The top of a refrigerator door turns on a pin that hangs from a fixed steel bracket. The bracket is 6 mm thick with a 14 mm reamed hole. Measured down from its underside, the door's lined bush starts at 6 mm and ends at 15, with a 12 mm bore. The pin must not work loose or drop, and the door must not rattle. Its weight rests on the other hinge, so this pin sees only the sideways force of the hanging door, 176 N x 322 / 1,600 = 35 N, or perhaps ten times that in rough use. The kitchen is wet, and the bush runs without grease. We need 3,000 a year.

A dry bush needs a smooth journal that doesn't rust, so the pin is turned from 304 stainless bar.

The head, 18 mm across and 2 thick, rests on top of the bracket. It stops the pin from dropping and sets how far the journal stands out. Under it the seat is 14.04 mm for 6 mm of length, a press fit in the 14 mm hole.

The journal is 11.94 mm, which leaves 0.06 mm of play in the bush. It is 18 mm long: 6 for the gap, 9 for the bush and 3 to spare, so the bush is always fully used. With 350 N at the bush's middle, 10.5 mm below the bracket, bending is 350 x 10.5 / 167 = 22 MPa, which is little for this steel.

Chamfers of 0.5 mm lead the seat into its hole and the journal into the bush.

CAD program (FreeCAD, mm):

```python
"""Pivot pin."""

import FreeCAD as App
import Part
from FreeCAD import Vector

PLATE = 6
PIN_D = 12
BUSH_D = 14
PIN_PLAY, PIN_FIT, PIN_HEAD = 0.06, 0.04, 2
PIVOT_PIN = (PIN_D, 18, BUSH_D, PLATE)


def chamfered_cylinder(radius, height, z):
    """A cylinder standing on z, with its top edge chamfered."""
    body = Part.makeCylinder(radius, height, Vector(0, 0, z))
    top = [e for e in body.Edges if e.BoundBox.ZMin > z + height / 2]
    return body.makeChamfer(0.5, top)


def headed_pin(journal, length, seat, depth):
    """z = 0 is under the head, which sets how far the journal stands out of its bracket.

    The pin is drawn upside down: +z points down in use, and the bracket's underside is at z = depth.
    """
    head = Part.makeCylinder(seat / 2 + 2, PIN_HEAD, Vector(0, 0, -PIN_HEAD))
    shoulder = chamfered_cylinder((seat + PIN_FIT) / 2, depth, 0)
    pin = chamfered_cylinder((journal - PIN_PLAY) / 2, length, depth)
    return head.fuse(shoulder).fuse(pin).removeSplitter()


result = headed_pin(*PIVOT_PIN)
Part.show(result)
```
